We need a holder for one hobby servo. Two of them, back to back and a quarter turn apart, form the hip of a walking robot. Half the hips are left-handed, half right-handed.

Datum: the servo's shaft and the underside of its ears. The case is 40 × 20 mm and reaches 27.5 mm below the ears; its middle is 10 mm from the shaft. Ear holes are on 49 × 10 mm. An M3 pivot screw sits on the shaft's line, and its washer bears on a face 30.1 mm below the ears.

The joint between the holders lies 14.4 mm from the shaft. The second servo's shaft runs 9.6 mm below the first one's ears, and its ears lie 6.6 mm beside the first shaft.

At the case's far end, the edge away from that joint passes an identical hip whose axis is 80 mm away.

Stall torque is 1.47 N·m. A tipping load puts 61 N on the pivot and 61 N on the servo's collar, 13 mm above the ears. 9,600 a year.

At 9,600 a year with three bends each, a progressive die is justified. The piece is 2 mm 5052-H32, bent to a 3 mm inside radius: a base, a wall under the servo and two ears that carry it.

The ears leave a 41 mm gap for the 40 mm case. Their corners are rounded to 4 mm, so they sweep 39.6 mm and two hips pass 0.8 mm apart.

Only 0.6 mm remains between case and wall, so the pivot hole is countersunk from inside. There are two such holes, 10 mm either side of the middle, and one piece serves both hands.

The base has screw holes in squares, 17 mm across the diagonal, so the second bracket bolts on a quarter turn round. Behind the servo, 2.4 mm is left for heads and nuts.

The tipping load is worst at the ear roots: 61 N × 18 mm over two strips 8.5 mm wide gives 97 MPa, about half of yield.

The part in FreeCAD (millimetres):

```python
"""Hip bracket. Its base's outer face is z = 0, its wall's outer face is y = 0.
The servo's ears rest on the face at y = 30.1; its shaft runs along y at z = 14.4, and at x = 10 or -10 by hand."""

import math

import FreeCAD as App
import Part
from FreeCAD import Vector

PLATE_GAP = 50
M3_CLEAR = 3.2
M4_CLEAR = 4.3
SERVO_W = 20
SERVO_UP = 11
SERVO_OFFSET = 10  # shaft to the middle of the case
SERVO_COLLARS = [(19, 1), (13, 2)]  # diameter, height above the lid
EAR_PITCH = 49
EAR_ACROSS = 10
HORN_H = 4.5
HORN_FOOT = SERVO_UP + SERVO_COLLARS[-1][1] + 0.5
HORN_TOP = HORN_FOOT + HORN_H
BEARING_FLANGE_T = 0.9
WASHER_T = 1
COUNTERSINK_D = 6
BRACKET_T, BRACKET_BEND_R = 2, 3  # the bends lie along the strip's grain
BRACKET_L, BRACKET_W, BRACKET_H = 58, 37, 25
BRACKET_WALL_L = 45
BRACKET_SHOULDER = 8  # where the base widens beside the wall
BRACKET_SEAT = PLATE_GAP - HORN_TOP - WASHER_T - BEARING_FLANGE_T  # wall to the face that carries the servo's ears
BRACKET_EAR_GAP, BRACKET_RELIEF = 41, 2
BRACKET_CORNER_R = 3
BRACKET_EAR_R = 4  # an ear sweeps 39.6 about its hip, so the two rear hips pass each other
BRACKET_SERVO_Z = BRACKET_T + 2.4 + SERVO_W / 2  # leaves room for screw heads and nuts behind the servo
HUB_Y, HUB_D, HUB_PITCH = 22, 8, 8.5  # three large holes, each ringed by screw holes one pitch away
BRACKET_END_HOLE_Y = 14
WALL_HOLE_D, WALL_HOLES_X = 3, (3.3, 17.5)
WALL_CROSS, WALL_CROSS_D = 6, 2.5  # spare holes beside each pivot hole, kept clear of the bend

Y_DIR = Vector(0, 1, 0)


def bracket_holes():
    """(x, y, diameter) in the base, and (x, z, diameter) in the wall and the ears."""
    base = [(0, HUB_Y - HUB_PITCH, HUB_D), (0, HUB_Y, M3_CLEAR)]
    wall, ears = [], []
    for s in (-1, 1):
        base += [(s * HUB_PITCH, HUB_Y, HUB_D), (s * EAR_PITCH / 2, BRACKET_END_HOLE_Y, M4_CLEAR)]
        base += [(s * (HUB_PITCH + dx), HUB_Y + dy, M3_CLEAR) for dx, dy in ((HUB_PITCH, 0), (0, HUB_PITCH), (0, -HUB_PITCH))]
        wall += [(s * x, BRACKET_SERVO_Z, WALL_HOLE_D) for x in WALL_HOLES_X]
        wall += [(s * SERVO_OFFSET, BRACKET_SERVO_Z + dz, WALL_CROSS_D) for dz in (-WALL_CROSS, WALL_CROSS)]
        ears += [(s * EAR_PITCH / 2, BRACKET_SERVO_Z + dz, M3_CLEAR) for dz in (-EAR_ACROSS / 2, EAR_ACROSS / 2)]
    return base, wall, ears


def make_web():
    """The flat base between the bends, with a round relief beside each ear."""
    side = [(BRACKET_WALL_L / 2, bend), (BRACKET_WALL_L / 2, BRACKET_SHOULDER), (BRACKET_L / 2, BRACKET_SHOULDER),
            (BRACKET_L / 2, ear_root), (tongue + BRACKET_RELIEF, ear_root)]
    right = [Vector(x, y, 0) for x, y in side]
    left = [Vector(-x, y, 0) for x, y in reversed(side)]
    end = [Vector(tongue, ear_root, 0), Vector(tongue, BRACKET_W, 0),
           Vector(-tongue, BRACKET_W, 0), Vector(-tongue, ear_root, 0)]
    relief_x, relief_y = tongue + BRACKET_RELIEF / 2, ear_root - BRACKET_RELIEF / 2

    edges = Part.makePolygon(right).Edges
    edges.append(Part.Arc(right[-1], Vector(relief_x, relief_y, 0), end[0]).toShape())
    edges += Part.makePolygon(end).Edges
    edges.append(Part.Arc(end[-1], Vector(-relief_x, relief_y, 0), left[0]).toShape())
    edges += Part.makePolygon(left + [right[0]]).Edges
    web = Part.Face(Part.Wire(edges)).extrude(Vector(0, 0, t))

    for y, radius in ((BRACKET_W, BRACKET_CORNER_R), (BRACKET_SHOULDER, t / 2)):
        corners = [e for e in web.Edges
                   if abs(e.CenterOfMass.z - t / 2) < 1e-4 and abs(e.CenterOfMass.y - y) < 1e-4]
        web = web.makeFillet(radius, corners)
    return web.cut([Part.makeCylinder(d / 2, t, Vector(x, y, 0)) for x, y, d in base])


def make_bend(x, y, width, side):
    """A quarter bend that leaves the base at y, towards -y or +y by side."""
    def point(radius, angle):
        a = math.radians(angle)
        return Vector(x - width / 2, y + side * radius * math.sin(a), bend - radius * math.cos(a))

    profile = Part.Wire([
        Part.Arc(point(bend, 0), point(bend, 45), point(bend, 90)).toShape(),
        Part.makeLine(point(bend, 90), point(r, 90)),
        Part.Arc(point(r, 90), point(r, 45), point(r, 0)).toShape(),
        Part.makeLine(point(r, 0), point(bend, 0)),
    ])
    return Part.Face(profile).extrude(Vector(width, 0, 0))


def make_flange(x, y, width, corner, holes):
    """An upright plate whose far face is at y, with its top corners rounded."""
    flange = Part.makeBox(width, t, BRACKET_H - bend, Vector(x - width / 2, y - t, bend))
    corners = [e for e in flange.Edges
               if abs(e.CenterOfMass.z - BRACKET_H) < 1e-4 and abs(e.CenterOfMass.x - x) > width / 4]
    flange = flange.makeFillet(corner, corners)
    return flange.cut([Part.makeCylinder(d / 2, t, Vector(hx, y - t, hz), Y_DIR) for hx, hz, d in holes])


t, r = BRACKET_T, BRACKET_BEND_R
bend, ear_w = t + r, (BRACKET_L - BRACKET_EAR_GAP) / 2
ears_x = [s * (BRACKET_EAR_GAP + ear_w) / 2 for s in (-1, 1)]
tongue, ear_root = BRACKET_EAR_GAP / 2 - BRACKET_RELIEF, BRACKET_SEAT - bend
base, wall, ears = bracket_holes()

parts = []
for x, y, width, side in [(0, bend, BRACKET_WALL_L, -1)] + [(x, ear_root, ear_w, 1) for x in ears_x]:  # the three bends
    parts.append(make_bend(x, y, width, side))
parts.append(make_flange(0, t, BRACKET_WALL_L, BRACKET_CORNER_R, wall))
for x in ears_x:
    parts.append(make_flange(x, BRACKET_SEAT, ear_w, BRACKET_EAR_R, ears))
bracket = make_web().multiFuse(parts).removeSplitter()

for s in (-1, 1):  # pivot holes for either hand
    x = s * SERVO_OFFSET
    bracket = bracket.cut(Part.makeCylinder(M3_CLEAR / 2, t, Vector(x, 0, BRACKET_SERVO_Z), Y_DIR))
    sink = COUNTERSINK_D / 2  # a 90 degree countersink is as deep as its radius
    bracket = bracket.cut(Part.makeCone(0, sink, sink, Vector(x, t - sink, BRACKET_SERVO_Z), Y_DIR))

result = bracket
Part.show(result)
```
